At one end of a linear axis, a toothed belt turns round an idler pulley. Design the base that carries the pulley on a flat aluminium bed and lets a fitter tension the belt.

The origin is on the bed's surface below the pulley's nominal axis; x runs along the belt. The belt's middle is at height 20.5. The pulley turns on a hub of 12 diameter and 21 length, whose foot is 10.5 below the belt's middle. An M5 x 30 screw passes down through the hub. The pulley's lower flange is at height 11.

The bed has two M5 threads at x = 0, y = ±28. Keep within 30 of the origin in x, adjustment included, and within 40 in y. The belt needs 4 mm of adjustment either way. Its two runs pull with up to 200 N each. The place is dry and enclosed. 300 a year.

The hub's foot belongs at height 10, so the base is a 10 mm plate. That leaves 1 mm below the pulley's flange. It is milled from 6061 and anodised.

A tapped M5 hole in the middle takes the axle screw. Of its 30 mm length, 21 lie in the hub and 9 in the plate's thread.

Two slots of 14 by 5.5, at y = ±28 and along the belt, give the M5 screws 4.5 of movement each way. The fitter pulls the plate back and tightens two screws. The plate measures 44 by 74; at full adjustment it reaches 26.5 in x, inside the limit of 30.

The belt pulls with 400 N at 20.5 above the bed, a moment of 8,200 N mm. At the end of adjustment the screws stand 17.5 from the plate's edge, so tipping adds 8,200 / 17.5 / 2 = 234 N to each. Against sliding, two screws tightened to 2 kN hold 2 x 2,000 x 0.15 = 600 N.

CAD program (FreeCAD, mm):

```python
"""X idler plate."""

import FreeCAD as App
import Part
from FreeCAD import Vector

DRIVE_T = 10
SIDES = (-1, 1)


def slot(size, x, y, depth):
    r = size[1] / 2
    half = size[0] / 2 - r
    a = Vector(x - half, y - r, 0)
    b = Vector(x + half, y - r, 0)
    c = Vector(x + half, y + r, 0)
    d = Vector(x - half, y + r, 0)
    wire = Part.Wire([
        Part.LineSegment(a, b).toShape(),
        Part.Arc(b, Vector(x + half + r, y, 0), c).toShape(),
        Part.LineSegment(c, d).toShape(),
        Part.Arc(d, Vector(x - half - r, y, 0), a).toShape(),
    ])
    return Part.Face(wire).extrude(Vector(0, 0, depth))


plate = Part.makeBox(44, 74, DRIVE_T, Vector(-22, -37, 0))
corners = [e for e in plate.Edges if abs(e.CenterOfMass.z - DRIVE_T / 2) < 0.01]
plate = plate.makeFillet(4, corners)

plate = plate.cut(Part.makeCylinder(5 / 2, DRIVE_T))
for s in SIDES:
    plate = plate.cut(slot((14, 5.5), 0, s * 28, DRIVE_T))  # the slots tension the belt

result = plate
Part.show(result)
```
